This tube is the rear arm of a quadcopter, between its folding joint and its motor. We need 4,000 a year.

Measured outward from the joint's shoulder, on the tube's axis:
- A spigot 19.8 mm in diameter and 32 mm long enters the tube; it is cross-drilled 2.5 mm, horizontally, at 26.5 mm.
- The motor's axis is at 169.5 mm. Its housing has a socket of 22.2 mm bore whose floor is at 141.5 mm, cross-drilled 2.5 mm at 111.5 mm, also horizontally.
- A locking sleeve slides along the tube. The O-ring in it has a 21.5 mm bore when seated, and must go on over the tube's end undamaged and seal on the skin.
- Power wires run inside.

The motor lifts with up to 27 N. The two cross holes set it square to the fold. Outdoors, rain, -20 to 45 °C. Cost matters more than the last few grams.

Spigot and socket leave room for a tube of 22 mm outside and 20 mm inside, with 0.2 mm for adhesive at each end. What remains open is the material and the ends.

The moment at the shoulder is 27 x 169.5 = 4.6 N m. On a section modulus of 331 mm³ that is 14 MPa, and the motor end rises by under 0.2 mm. Stock 7075-T6 tube is ample. Bare, it would pit in the rain, under the O-ring too, so it is anodised after cutting, drilling and rounding. Carbon would take about 11 g off this tube's 26 g, but costs more and needs care at drilled holes.

The tube is sawn to 141.5 mm. Both ends are turned with a 15 degree lead-in 1.8 mm long, down to 21.0 mm, which is less than the O-ring's 21.5 mm bore, so the ring rides up instead of being cut. Either end can take the sleeve. From the motor end, though, the ring also crosses both cross holes. It can sink into them by half of 22 less 21.5, or 0.25 mm, and a sharp edge could nick it there. Their outer edges are therefore rounded by 0.3 mm, on both sides of the tube. That leaves 0.7 mm of the wall straight for the rivets.

Both 2.5 mm cross holes are drilled in one jig, because their rivets set the motor's angle. They run sideways, where lift puts least stress in the wall.

The model, in FreeCAD:

```python
"""Rear arm tube: aluminium 7075-T6, anodised after all machining."""

from math import radians, tan

import FreeCAD as App
import Part
from FreeCAD import Vector

LENGTH, NECK = 203, 6.5
TUBE_D = 22
TUBE_WALL = 1
LEAD_IN, LEAD_IN_ANGLE = 1.8, 15  # for the sleeve's O-ring, ISO 3601-2
THREAD_TO = 27
RIVET_HOLE = 2.5
RIVET_ROUND = 0.3  # the O-ring sinks 0.25 into a hole as it crosses
KNUCKLE_RIVET_AT = 26.5
POD_RIVET_AT = 30
SOCKET_FLOOR = 28

tube_length = LENGTH - SOCKET_FLOOR - NECK - THREAD_TO
tube_rivets = KNUCKLE_RIVET_AT, tube_length - POD_RIVET_AT

r = TUBE_D / 2
nose = r - LEAD_IN * tan(radians(LEAD_IN_ANGLE))

blank = Part.makeCylinder(r, tube_length - 2 * LEAD_IN, Vector(0, 0, LEAD_IN))
blank = blank.multiFuse([
    Part.makeCone(nose, r, LEAD_IN),
    Part.makeCone(r, nose, LEAD_IN, Vector(0, 0, tube_length - LEAD_IN)),
]).removeSplitter()
blank = blank.cut(Part.makeCylinder(r - TUBE_WALL, tube_length))

# so that the seam of the turned faces misses the holes
part = blank.rotated(Vector(0, 0, 0), Vector(0, 0, 1), 90)
for z in tube_rivets:
    part = part.cut(Part.makeCylinder(RIVET_HOLE / 2, 2 * TUBE_D, Vector(-TUBE_D, 0, z), Vector(1, 0, 0)))

# the holes' rims on the outer skin
rims = [e for e in part.Edges if abs(e.CenterOfMass.x) > r - TUBE_WALL / 2]
part = part.makeFillet(RIVET_ROUND, rims)

result = part
Part.show(result)
```
